Where a small servo's lead leaves its case, something has to keep the wires off the edge and stop tugs from reaching the solder joints. The lead is a flat ribbon of three cores, each 1.1 mm across, standing on edge. It passes through a 1 mm end wall by a notch 2.4 mm wide and 4.2 mm deep, open at the top until the next case part closes it. Outside, the body is 10 mm thick; inside, keep within 1 mm of the wall and between two screw bosses 3.7 mm apart, one on each side of the notch. It works from -10 to 50 °C and is pushed into place by hand with the lead already through it, 30,000 times a year.

The part must squeeze into a notch and grip a ribbon without any fixing, so it is moulded in EPDM rubber. The neck is 2.6 mm wide for the 2.4 mm notch and 4.2 mm high, so the upper case part closes on it.

Flanges on both sides of the wall stop it moving either way. The outer one is 5.4 x 4 mm and 1.3 thick. The inner one is 3.3 mm wide, which leaves 0.2 mm to the screw boss on each side, and 0.8 thick, within the 1 mm of room. Both overlap the notch's floor and the upper case part by 0.6 mm.

The passage is a 3.1 x 0.9 mm slot for a 3.3 x 1.1 mm ribbon, so the rubber presses on the cores all round. A tapered nose carries it 2 mm beyond the flange and eases the bend in the lead. The mould parts along the middle, with a side core for the slot.

The part in CadQuery (millimetres):

```python
"""Grommet. Along X from the case's outer face, with a flange on each side of the wall."""

from math import radians, tan
import cadquery as cq

LOWER_SEAM = -17.8
END_WALL = 1.0
GROMMET_Z, FLANGE_LONG, FLANGE_WIDE, FLANGE_HIGH = -19.9, 5.4, 4, 1.3
NOSE_LONG, NOSE_WIDE, NOSE_HIGH, NOSE_TAPER, NOSE_R, GROMMET_SEAM = 4.8, 2.9, 2, 10, 0.3, 0.1
NECK_LONG, NECK_WIDE, INNER_FLANGE_WIDE, INNER_FLANGE_HIGH = 2 * (LOWER_SEAM - GROMMET_Z), 2.4, 3.3, 0.8
NECK_SQUEEZE, LEAD_GRIP = 0.2, 0.2  # the notch squeezes the neck, and the rubber grips the lead
CORE_D = 1.1


def rounded_rect(width, height, radius):
    return cq.Sketch().rect(width, height).vertices().fillet(radius)


def lead_passage():
    return cq.Workplane("YZ").slot2D(3 * CORE_D - LEAD_GRIP, CORE_D - LEAD_GRIP, 90)


grommet = (
    cq.Workplane("YZ")
    .placeSketch(rounded_rect(FLANGE_WIDE, FLANGE_LONG, 0.6))
    .extrude(FLANGE_HIGH)
    .faces("<X or >X").edges().fillet(0.4)
)
nose = (
    cq.Workplane("YZ", origin=(FLANGE_HIGH - 0.3, 0, 0))
    .placeSketch(rounded_rect(NOSE_WIDE, NOSE_LONG, 0.8))
    .extrude(NOSE_HIGH + 0.3, taper=NOSE_TAPER)
)
grommet = grommet.union(nose).faces(">X").edges().fillet(NOSE_R)

# the seam where its mould parts, over flange and nose
nose_end = NOSE_LONG / 2 - NOSE_HIGH * tan(radians(NOSE_TAPER))
flange_seam = (
    cq.Workplane("XZ", origin=(FLANGE_HIGH / 2, 0, 0))
    .placeSketch(rounded_rect(FLANGE_HIGH - GROMMET_SEAM, FLANGE_LONG + GROMMET_SEAM, 0.4))
    .extrude(GROMMET_SEAM, both=True)
)
nose_seam = (
    cq.Workplane("XZ")
    .polyline([
        (FLANGE_HIGH / 2, -NOSE_LONG / 2 - GROMMET_SEAM),
        (FLANGE_HIGH + NOSE_HIGH - NOSE_R, -nose_end - GROMMET_SEAM),
        (FLANGE_HIGH + NOSE_HIGH - NOSE_R, nose_end + GROMMET_SEAM),
        (FLANGE_HIGH / 2, NOSE_LONG / 2 + GROMMET_SEAM),
    ])
    .close()
    .extrude(GROMMET_SEAM, both=True)
)
grommet = grommet.union(flange_seam.union(nose_seam))

neck = cq.Workplane("YZ").rect(NECK_WIDE + NECK_SQUEEZE, NECK_LONG).extrude(-END_WALL)
inner_flange = (
    cq.Workplane("YZ", origin=(-END_WALL - INNER_FLANGE_HIGH, 0, 0))
    .placeSketch(rounded_rect(INNER_FLANGE_WIDE, FLANGE_LONG, 0.6))
    .extrude(INNER_FLANGE_HIGH)
)
grommet = (
    grommet.union(neck)
    .union(inner_flange)
    .cut(lead_passage().extrude(FLANGE_HIGH + NOSE_HIGH, both=True))
)

result = grommet
```
